Both ends of our dispensing cabinet need closing: two panels a machine, 80 a year, preferably one part for either end.

Measure from the cabinet's front and the floor. The end frame runs from 20 to 1,130 mm back and from 50 to 2,400 mm up. It has pilot holes for 4.8 mm screws on its three posts, at 42, 470 and 1,110 mm back, each at heights 80, 540, 970, 1,480, 1,930 and 2,370. Four more are in its cross tubes, at 260 and 790 back, heights 80 and 2,370.

On one end, door hinges welded to the frame reach 27 mm back. That end also needs an M4 earth stud at 600 back, 1,900 up, with bare metal under its lug, on the inside. The panel carries no load but hands and knocks. Indoors, seen and touched.

The frame does the carrying, so this is only a skin: a flat, laser-cut sheet of 1 mm DC01, 1,102 x 2,350 mm. It weighs about 20 kg, which two people can hold up to the frame. Thicker sheet would add weight and carry nothing.

It starts 28 mm behind the front, 1 mm clear of the hinges, and ends flush with the frame at the back, top and bottom. With 22 screws, every edge is held, so I need no folds. Between the middle and rear posts 600 mm of sheet stays free and booms when knocked; a damping pad stuck to its middle, inside, quiets it. Without folds the cut sheet has no hand, and one part fits both ends; only the coating differs. The 4.5 mm earth hole is in all of them. On the other end it would stay open, with its edge as cut, so an M4 screw and nut close it there.

A welded frame of this size can stray by 1 mm. The usual 5.5 mm holes would leave a 4.8 mm screw only 0.35 mm each way, and some of the 22 screws would miss. So the screw holes are 6.8 mm, for 1 mm each way; a 9 mm screw head still covers them. The outer edges are broken by 0.3 mm on both faces, by brush, since the sheet is too large to tumble. Then it is powder coated. The face that lies inside on one end lies outside on the other, so only the panel for the hinge end has its earth seat masked, on the inner face. The other panel is coated all over.

The model, in CadQuery:

```python
"""End panel. On the end with the door hinges, x = 0 is its inner face."""

import cadquery as cq


def grid(xs, ys):
    return [(x, y) for x in xs for y in ys]


CLEAR = {3: 3.4, 4: 4.5, 5: 5.5, 6: 6.6, 8: 9, 10: 11}
HEIGHT = 2400
DEPTH = 1130
SKIN_T = 1
FACE_D = 20
EDGE_BREAK = 0.3  # on the sheet's outer edges, by brush
BASE_Z = 50  # underside of the frames
POST_D = 40
TUBE_H = 60
RACK_Y = 450  # front of the middle post, behind the cabinet's front
REAR_Y = DEPTH - POST_D
FIX_Y = 42  # line of the screws behind the front
TUBE_Z = (BASE_Z + TUBE_H / 2, HEIGHT - TUBE_H / 2)  # middles of the base and top tubes
END_FIX_Y, END_FIX_Z = (260, 790), (TUBE_Z[0], 540, 970, 1480, 1930, TUBE_Z[1])  # the end panels are screwed all round
END_HOLES = grid((FIX_Y, RACK_Y + POST_D / 2, REAR_Y + POST_D / 2), END_FIX_Z) + grid(END_FIX_Y, TUBE_Z)
END_HOLE_D = 6.8  # leaves a 4.8 mm screw 1 each way, for the welded frame's scatter
EARTH_STUDS = {"End panel": (600, 1900)}

sheet = (
    cq.Workplane("YZ")
    .moveTo((FACE_D + 8 + DEPTH) / 2, (BASE_Z + HEIGHT) / 2)
    .rect(DEPTH - FACE_D - 8, HEIGHT - BASE_Z)
    .pushPoints(END_HOLES)
    .circle(END_HOLE_D / 2)
    .pushPoints([EARTH_STUDS["End panel"]])
    .circle(CLEAR[4] / 2)  # on the end without the stud, an M4 screw and nut close it
    .extrude(SKIN_T)
)

# Breaks the sheet's outer edges on both faces; round holes stay as cut.
result = sheet.faces("|X").edges("%LINE").chamfer(EDGE_BREAK)
```
